The rigid rear end of a boat's flexible propeller shaft runs in a plain bush and carries the propeller. Datum: the bush's aft face, distances positive aft.

- Bush: 6.35 mm bore, from -23 to 0.
- Ahead of the bush, an 8 mm bore is free to -38. The 4.76 mm flexible cable arrives there and must be joined permanently.
- The shaft moves up to 4 mm forward as the cable shortens.
- On the shaft, in order: a 1 mm thrust washer with a 6.4 mm bore from 4 to 5, a drive dog from 5 to 12 with an M3 set screw at its middle, and a propeller hub from 12 to 36. Dog and hub have 4.76 mm bores.
- A nut with an M4 thread 9.2 mm deep must clamp hub and dog.
- 0.7 N m peak, 56 N thrust, 29,600 rpm.
- Water and grease, also salt.
- Make 300 yearly.

Everything on this shaft has to be concentric at 29,600 rpm, so it is turned in one piece from 303 stainless.

The journal is 6.3 mm, with 0.05 mm of clearance in the bush. It ends at a step down to 4.73 mm, and the nut clamps hub and dog against that step. The step is 5 mm aft of the bush, which leaves room for the washer and the 4 mm of travel. Torsion is highest at the set screw's flat; taken as a 4.33 mm round, it sees 16 × 700 / (π × 4.33³) = 44 MPa.

The front end has a socket 4.8 mm wide and 10 deep, where the cable is hard-soldered. It starts at -33, so at full travel it is still 1 mm short of the bore's end. A flat 0.4 mm deep takes the dog's set screw. The 9 mm M4 thread begins 1 mm inside the hub, after a relief, so the nut tightens on the hub and not on the shaft.

The model, in OpenSCAD:

```openscad
// Stub shaft. z = 0 at its front end, 33 mm ahead of the bush's aft face, and z runs aft.
//
// BARREL_X1, STUB_X0, DOG_X and PROP_X count from a point 75 mm ahead of that face.

$fn = 96;

FLAT = 0.4;
BARREL_X1 = 74;
BUSH_FLANGE = 1;
JOURNAL_D = 6.3;
STUB_D = 4.73;
STUB_X0 = 42;
SOCKET_D = 4.8;
SOCKET_L = 10;
STUB_THREAD = 9;
END_GAP = 4;  // the cable may shorten by the gap; until then it takes the thrust to the motor's bearing
THRUST_T = 1;
DOG_L = 7;
HUB_L = 24;
DOG_X = BARREL_X1 + BUSH_FLANGE + END_GAP + THRUST_T;
PROP_X = DOG_X + DOG_L;

STUB_L = PROP_X + HUB_L + STUB_THREAD - 1 - STUB_X0;
STUB_STEP = DOG_X - STUB_X0;  // the nut clamps propeller and dog against the step
STUB_SHOULDER = STUB_L - STUB_THREAD - 1.5;
STUB_RELIEF = 3.1;
STUB_FLAT = [DOG_X + DOG_L / 2 - STUB_X0, 4.763];  // its middle and its length

// A turned piece through [diameter, z] points.
module turned(points) {
    rotate_extrude()
        polygon([for (p = points) [p[0] / 2, p[1]]]);
}

module stub() {
    difference() {
        turned([
            [0, SOCKET_L + 0.3 * SOCKET_D],
            [SOCKET_D, SOCKET_L],
            [SOCKET_D, 0],
            [JOURNAL_D - 0.6, 0],
            [JOURNAL_D, 0.5],
            [JOURNAL_D, STUB_STEP],
            [STUB_D, STUB_STEP],
            [STUB_D, STUB_SHOULDER],
            [STUB_RELIEF, STUB_SHOULDER],
            [STUB_RELIEF, STUB_SHOULDER + 1.5],
            [4, STUB_SHOULDER + 1.5],
            [4, STUB_L - 0.5],
            [3, STUB_L],
            [0, STUB_L]
        ]);
        translate([0, STUB_D / 2, STUB_FLAT[0]])
            cube([STUB_D, 2 * FLAT, STUB_FLAT[1]], center = true);
    }
}

stub();
```
